- Iron core under one row of ten magnets; two in line make up a 45 mm rotor.
- Magnets: arcs 3 mm thick, 22.5 long, inner radius 22.72, with 2 mm between neighbours. They are glued on and need locating round the circumference.
- Shaft: 28.00 mm. One 8 mm key, 32 long with round ends, spans the middle of the rotor, so 16 mm of it lies in each sleeve. Its top is 17 mm from the axis.
- Peak torque 9.54 N m for both sleeves; 5000 rpm.
- The key leaves part of its groove empty. The sleeve should cancel that imbalance, about 25 g mm each.
- Retaining compound is available at assembly.
- 40,000 a year.

The section is the same from end to end, with ribs outside and grooves inside. Pressing and sintering iron powder forms all of that in one stroke, and only the bore is ground.

Sintered iron is weak in tension, so there is no press fit. The bore is 28.03 mm, bonded, and the key takes the torque: 9.54 / 0.014 = 680 N over two flanks of 12 x 3 mm, or 9.5 MPa. The keyway is 8.2 mm wide, because it stays as sintered, and the compound fills the play. It reaches radius 17.3, clear of the key.

Opposite it a groove of the same width reaches radius 15.1. That removes 10.5 mm² x 22.5 mm, or 1.7 g at 14.5 mm, which is the 25 g mm wanted.

The outside is 45.4 mm, with ten ribs 1.8 mm wide and 0.8 mm high that space the magnets. The length is 22.5 mm.

CAD program (OpenSCAD, mm):

```openscad
// Rotor sleeve.

$fn = 192;

KEY_W = 8;
CORE_SEAT_D = 28;
SHEET_T = 0.5;
SHEETS = 90;
STACK_L = SHEET_T * SHEETS;
POLES = 10;
ROWS = 2;
ROW_L = STACK_L / ROWS;
SLEEVE_D = 45.4;
MAGNET_GAP = 2;
SLEEVE_RIB_H = 0.8;
SLEEVE_KEYWAY_R = 17.3;
SLEEVE_KEYWAY_W = KEY_W + 0.2;  // as sintered; the retaining compound fills the play at the key's flanks
COUNTER_GROOVE_R = 15.1;  // a shallow groove opposite the keyway balances the room that the key leaves empty
SLEEVE_BORE = CORE_SEAT_D + 0.03;  // keyed and bonded, so that the sintered iron has no hoop stress

eps = 0.01;

module rounded_rectangle(w, h, r) {
    offset(r = r)
        square([w - 2 * r, h - 2 * r], center = true);
}

// A round with a rib between each two magnets.
module sleeve_outline() {
    circle(d = SLEEVE_D);
    for (i = [0 : POLES - 1])
        rotate((i + 0.5) * 360 / POLES)
            translate([SLEEVE_D / 2, 0])
                rounded_rectangle(2 * SLEEVE_RIB_H, MAGNET_GAP - 0.2, 0.3);
}

module keyed_bore(diameter) {
    circle(d = diameter);
    translate([0, -SLEEVE_KEYWAY_R / 2])
        rounded_rectangle(SLEEVE_KEYWAY_W, SLEEVE_KEYWAY_R, 0.25);
    translate([0, COUNTER_GROOVE_R / 2])
        rounded_rectangle(SLEEVE_KEYWAY_W, COUNTER_GROOVE_R, 0.25);
}

module rotor_sleeve() {
    difference() {
        linear_extrude(ROW_L)
            sleeve_outline();
        translate([0, 0, -eps])
            linear_extrude(ROW_L + 2 * eps)
                keyed_bore(SLEEVE_BORE);
    }
}

rotor_sleeve();
```
